We need the can that houses the balancing spring of a robot's lower arm. It swings on two pins. Datum: the pins' axis, at the can's centre line; x runs toward the closed end.

- Pins: 70 mm collars bear at 197 mm to either side. Each has a 40 mm spigot, 9 mm long, and an M16 screw that needs 20 mm of thread. The fork's cheeks stand at 204 mm, and the middles of the pins' bearings lie at 224 mm.
- Lid: at x = -100, with a 325.85 mm spigot 6 mm high and ten M10 screws on 372 mm.
- Inside: a spring 312 mm across from x = -106, a moving plate 295 mm across that reaches x = 502, and a 39 mm rod end that reaches 510.

The spring pushes the lid away with up to 38 kN, and the pins hold the can. When the rod's far pin is changed, the rod must be held from the closed end against 24 kN. The can slopes down toward its closed end by up to 31°, and its lid has open vents. Indoors, coolant mist. 300 a year.

Ductile iron EN-GJS-500-7, sand cast lying round one core: that gives shell, flange, pin bosses and closed end in one piece.

The wall is 8 mm. On average the spring's pull stresses it by only 38,000 / (π × 342 × 8) = 4.4 MPa, but the pins ask for more. Each takes 19 kN at its bearing, 224 - 171 = 53 mm outside the middle of the wall, and so bends the wall round its boss with 1.0 kN m. Reckoned as a flat plate round a stiff boss, that makes 3 × 1,007,000 / (π × 59 × 8²) = 255 MPa; the wall's curve and the flange take some of it off. So strength does set the wall, and the iron too: EN-GJS-500-7 yields at 320 MPa, while EN-GJS-400-15, at 250 MPa, would leave nothing in hand. The inside is 334 mm across, which leaves 11 mm round the spring; the lid's bore is 326 mm.

The pins need more metal. Bosses about 118 mm across bring the wall to 30 mm there: a 10 mm socket for the spigot, then 20 mm of M16 thread. The thread runs through to the inside.

The lid's flange is 394 mm across and 21 mm thick. Each of its ten screws carries 3.8 kN from the spring. The spring never pushes with less than 24 kN, so it throws the lid off if these screws are undone outside a press. Nothing in the can's shape says so. A stainless steel plate, 100 × 60 mm, therefore sits next to the flange on the flat over each pin, etched with "Loaded spring, 24 kN or more. Undo the lid only in a press". Both plates are glued to the blasted iron with epoxy resin, and masked when the can is painted. Rivets would need holes in the wall beside the bosses, where it is stressed most.

The closed end is domed, with 20 mm of metal in the middle for an M16 thread. A jack screw there holds the rod, and an eye bolt can lift the can. Inside, the rod stops 10 mm short of it. The can's back rises by 60 mm toward the lid.

Coolant that condenses inside runs down to the closed end. Without a drain it would stay there, where it can rust the spring, so a 9 mm hole goes through the underside at x = 484. The lowest place inside shifts from x = 474 with the can level to x = 494 at 31°. Halfway between, the hole leaves less than 1 mm of coolant at any slope, and the spring stays 5 mm off the wall even in the round corner of the closed end.

CAD program (CadQuery, mm):

```python
"""Balancer can."""

import math
import cadquery as cq

STOCK, DRAFT, LEAD_IN = 3, 1.5, 0.5     # on cut faces of castings; on moulded walls; chamfer of bores and shafts
OVER = STOCK + 1

PIVOT_SPIGOT = (40, 10)
PIVOT_SCREW, PIVOT_THREAD = 16, 20  # the screw that keeps a pivot pin's collar on its seat, tightened to 340 N m, and its length in the casting
CAN_FRONT, CAN_END, CAN_RADIUS, CAN_WALL, CAN_FLANGE = -100, 540, 175, 8, 197
CAN_BACK, BACK_RISE, BACK_START = 135, 100, 450  # the can's back rises toward the lid: its radius there, the height of its centre, and where it sets out
CAN_BORE = 2 * (CAN_RADIUS - CAN_WALL) - 8
LID_SCREWS, LID_CIRCLE = 10, 372  # the spring always loads these screws: a warning plate is glued to the flat over each pin
CAN_PAD = 197
JACK_BOSS = 20  # a jack screw through the end of the can holds the rod while its pin is fitted or drawn, and an eye bolt there lifts the can
CAN_DRAIN = (9, 484)  # the drain's diameter, and its x: midway along the lowest places inside as the can swings

ALONG_CAN = cq.Plane(origin=(0, 0, 0), xDir=(0, 1, 0), normal=(0, 0, -1))  # its y runs along the can's axis


def spin(corners, plane=ALONG_CAN):
    """Revolves a profile of (radius, height) or (radius, height, rounding) about the plane's y axis."""
    points = [cq.Vector(*c[:2]) for c in corners]
    profile = cq.Workplane(plane).moveTo(points[0].x, points[0].y)
    for k in range(1, len(points)):
        p = points[k]
        if len(corners[k]) < 3:
            profile = profile.lineTo(p.x, p.y)
            continue
        radius = corners[k][2]
        u = (points[k - 1] - p).normalized()
        v = (points[(k + 1) % len(points)] - p).normalized()
        half = math.acos(u.dot(v)) / 2
        start = p + u * (radius / math.tan(half))
        middle = p + (u + v).normalized() * (radius / math.sin(half) - radius)
        end = p + v * (radius / math.tan(half))
        profile = profile.lineTo(start.x, start.y).threePointArc((middle.x, middle.y), (end.x, end.y))
    return profile.close().revolve(360, (0, 0, 0), (0, 1, 0))


def egg(x, share, inset):
    """The can's section at x: a belt round the main circle and the raised one."""
    s = (CAN_RADIUS - CAN_BACK) / BACK_RISE
    c = math.sqrt(1 - s * s)
    rise = BACK_RISE * share
    low = CAN_RADIUS - inset
    high = CAN_RADIUS - (CAN_RADIUS - CAN_BACK) * share - inset
    return (
        cq.Workplane("YZ", origin=(x, 0, 0))
        .moveTo(-low * c, low * s)
        .threePointArc((0, -low), (low * c, low * s))
        .lineTo(high * c, rise + high * s)
        .threePointArc((0, rise + high), (-high * c, rise + high * s))
        .close()
        .val()
    )


def can_shell(inset):
    """The can from its flange back; inset by a wall, the room inside."""
    start = CAN_FRONT + 12 + inset
    shell = cq.Solid.makeLoft([egg(start, 1, inset), egg(BACK_START, 0.02, inset)], True)
    return cq.Workplane(obj=shell).faces("<X").edges().fillet(11 - inset)


def balancer_can_outside():
    flange = spin([(0, CAN_FRONT - STOCK), (CAN_FLANGE, CAN_FRONT - STOCK), (CAN_FLANGE, CAN_FRONT + 21, 3), (0, CAN_FRONT + 21)])
    end = spin([(0, BACK_START - 10), (CAN_RADIUS - 0.5, BACK_START - 10), (CAN_RADIUS - 0.5, CAN_END - 30, 45), (70, CAN_END, 200), (0, CAN_END)])
    pad = cq.Workplane("XZ", origin=(0, 40 - CAN_PAD, 0)).circle(60).extrude(40 + STOCK, taper=DRAFT)
    return can_shell(0).union(flange).union(end).union(pad).union(pad.mirror("XZ"))


def balancer_can_room():
    inner = CAN_RADIUS - CAN_WALL - 0.5
    mouth = cq.Workplane("YZ", origin=(CAN_FRONT - 200, 0, 0)).circle(CAN_BORE / 2 - STOCK).extrude(230)
    end = spin([(0, BACK_START - 10), (inner, BACK_START - 10), (inner, CAN_END - 37, 38), (68, CAN_END - 10, 120),
                (40, CAN_END - 12, 10), (20, CAN_END - JACK_BOSS, 6), (0, CAN_END - JACK_BOSS)])
    return can_shell(CAN_WALL).union(mouth).union(end)


part = balancer_can_outside().cut(balancer_can_room())

# lid seat
part = part.cut(spin([
    (0, CAN_FRONT - OVER), (CAN_FLANGE + 1, CAN_FRONT - OVER), (CAN_FLANGE + 1, CAN_FRONT),
    (CAN_BORE / 2 + LEAD_IN, CAN_FRONT), (CAN_BORE / 2, CAN_FRONT + LEAD_IN),
    (CAN_BORE / 2, CAN_FRONT + 21), (0, CAN_FRONT + 21),
]))

# pivot pads, with their spigot bores and pin threads
spigot, floor = PIVOT_SPIGOT[0] / 2, CAN_PAD - PIVOT_SPIGOT[1]
pivot = spin([
    (0, CAN_PAD + OVER), (62, CAN_PAD + OVER), (62, CAN_PAD),
    (spigot + LEAD_IN, CAN_PAD), (spigot, CAN_PAD - LEAD_IN), (spigot, floor),
    (PIVOT_SCREW / 2, floor), (PIVOT_SCREW / 2, floor - PIVOT_THREAD - 4), (0, floor - PIVOT_THREAD - 4),
], cq.Plane.named("XY"))
part = part.cut(pivot).cut(pivot.mirror("XZ"))

# lid threads
lid_thread = spin([
    (0, CAN_FRONT - OVER), (8, CAN_FRONT - OVER), (8, CAN_FRONT + 4.5),
    (5, CAN_FRONT + 6.3), (5, CAN_FRONT + 25), (0, CAN_FRONT + 25),
]).translate((0, LID_CIRCLE / 2, 0))
for k in range(LID_SCREWS):
    part = part.cut(lid_thread.rotate((0, 0, 0), (1, 0, 0), 360 * k / LID_SCREWS))

# jack thread
part = part.cut(cq.Workplane("YZ", origin=(CAN_END + OVER, 0, 0)).circle(8).extrude(-(OVER + JACK_BOSS + 4)))

# drain
part = part.cut(
    cq.Workplane("XY", origin=(CAN_DRAIN[1], 0, -CAN_RADIUS - OVER))
    .circle(CAN_DRAIN[0] / 2)
    .extrude(OVER + CAN_WALL + 6)
)

result = part
```
